- Fixing point for the lower side of a robot's sheet cover.
- Inside: a 20 × 20 mm steel frame tube with 2.5 mm corner radii. The fixing is MIG-welded to its outer face, at mid-height.
- Outside: the cover, 1.5 mm thick, its inner face 6.5 mm from the tube.
- An M4 button-head screw, 6 mm long under the head, comes in through the cover.
- The cover must not be drawn inward when the screw is tightened.
- Load: a 250 N pull, taken by one screw.
- Indoors; 800 a year.

The piece fills the gap, so its length is 6.5 mm and the cover clamps against solid metal. Its diameter is free up to the tube's flat, which is 20 − 2 × 2.5 = 15 mm. I choose 14 mm, which seats fully on the flat.

Round S235 bar matches the frame and only needs sawing and tapping. The M4 thread runs right through. The screw reaches 6 − 1.5 = 4.5 mm into it and stops 2 mm short of the tube, so the tube needs no hole. A 250 N pull on an M4 stress area of 8.8 mm² is 28 MPa. The weld takes the same pull: two 2 mm fillets, each 10 mm long and set on the sides that face along the tube, have a throat area of 2 × 10 × 1.4 = 28 mm², which makes 9 MPa.

The model, in FreeCAD:

```python
"""Cover boss."""

import FreeCAD as App
import Part
from FreeCAD import Vector

HALF_W = 280
SHELL_T = 1.5
TUBE = 20
FRAME_X = 262
BOSS_D = 14
BOSS_L = HALF_W - SHELL_T - FRAME_X - TUBE / 2


def holes_cover_boss():
    d = 4
    return Part.makeCylinder(d / 2, BOSS_L + 2, Vector(0, 0, -BOSS_L / 2 - 1))


boss = Part.makeCylinder(BOSS_D / 2, BOSS_L, Vector(0, 0, -BOSS_L / 2))
boss = boss.cut(holes_cover_boss())

result = boss
Part.show(result)
```
